A resonator guitar's cone, 241.3 mm across with a flat rim, needs a seat 25 mm below the outer face of the body's front plate. The strings press it down with 87 N; it must seal on the seat, and be free to shift 1 mm each way but no more than 2. Heights are from that outer face, on the cone's axis. The seat hangs from the plate, a 0.8 mm brass sheet whose underside lies 2.3 mm down out to radius 132. Eight ST2.2 cover screws at radius 127.5 need more thread than that sheet gives. Below runs a 25 mm square wooden stick, its top 27.7 mm down, drawn up by 2.9 mm screws at 112.5 mm either side of the axis along the stick; packing of 0.5 to 2.5 mm goes between, and positions scatter by about half a millimetre. The cover screws are evenly spaced, the nearest 22.5° off the stick's line. Make 1,500 a year.

Everything here is round, so the well is spun in one piece from brass C260, 1.2 mm thick, and soldered under the plate. Spinning needs only a mandrel, which suits 1,500 a year.

The bore is 245.2 mm, which gives the cone (245.2 - 241.3) / 2 = 1.95 mm all round. The corner at the shelf is kept tight, at 0.8 mm radius, so 1.15 mm of that room is flat and the rim still seals when the cone is shifted.

The shelf runs in to radius 108. Its 14.6 mm width carries the cone's rim near the wall and leaves room inside it for the stick's two screws. Those holes are 4 mm, to let 2.9 mm screws find the stick. The shelf's underside lies 26.2 mm down, so nominal packing is 1.5 mm.

The flange reaches radius 132. Together with the plate it gives the cover screws 2 mm of brass, drilled 1.85 mm.

The model, in OpenSCAD:

```openscad
// Sound well.

$fn = 96;

SHEET = 0.8;
SEAT_R = 132;
SEAT_DEPTH = 1.5;
WELL_R = 122.6;  // the top's opening has the well's bore, so one plug centres both for soldering
SHELF_R = 108;
SHELF_Z = -25;
WELL_T = 1.2;
WELL_BEND = 0.8;  // the cone shifts 1 mm each way on the flat of the shelf
RIM_PILOT = 1.85;  // for an ST2.2 screw in 2 mm of brass; drilled through top and flange after soldering
FLANGE_Z = -SEAT_DEPTH - SHEET;
OUTER_BEND = WELL_BEND + WELL_T;
SHELF_SCREWS = [[0, 112.5], [0, -112.5]];
FLOAT_D = 4;  // holes for the stick's screws, wide enough for the scatter of a soldered body

BEND_STEPS = 6;
eps = 0.1;

function arc(centre, r, from, to) = [
    for (i = [0 : BEND_STEPS])
        let (a = from + (to - from) * i / BEND_STEPS)
        centre + r * [cos(a), sin(a)]
];

module well() {
    shelf_bend = [WELL_R - WELL_BEND, SHELF_Z + WELL_BEND];
    flange_bend = [WELL_R + OUTER_BEND, FLANGE_Z - OUTER_BEND];

    rotate_extrude($fn = 240)
        polygon(concat(
            // upper face of the sheet, from the shelf out to the flange
            [[SHELF_R, SHELF_Z]],
            arc(shelf_bend, WELL_BEND, -90, 0),
            arc(flange_bend, OUTER_BEND, 180, 90),
            [[SEAT_R, FLANGE_Z]],
            // lower face, back to the shelf
            [[SEAT_R, FLANGE_Z - WELL_T]],
            arc(flange_bend, WELL_BEND, 90, 180),
            arc(shelf_bend, OUTER_BEND, 0, -90),
            [[SHELF_R, SHELF_Z - WELL_T]]
        ));
}

module hole(d) {
    translate([0, 0, SHELF_Z - WELL_T - eps])
        cylinder(d = d, h = WELL_T - SHELF_Z + eps);
}

difference() {
    well();

    for (i = [0 : 7])
        rotate([0, 0, 22.5 + i * 45])
            translate([127.5, 0, 0])
                hole(RIM_PILOT);

    for (p = SHELF_SCREWS)
        translate(p)
            hole(FLOAT_D);
}
```
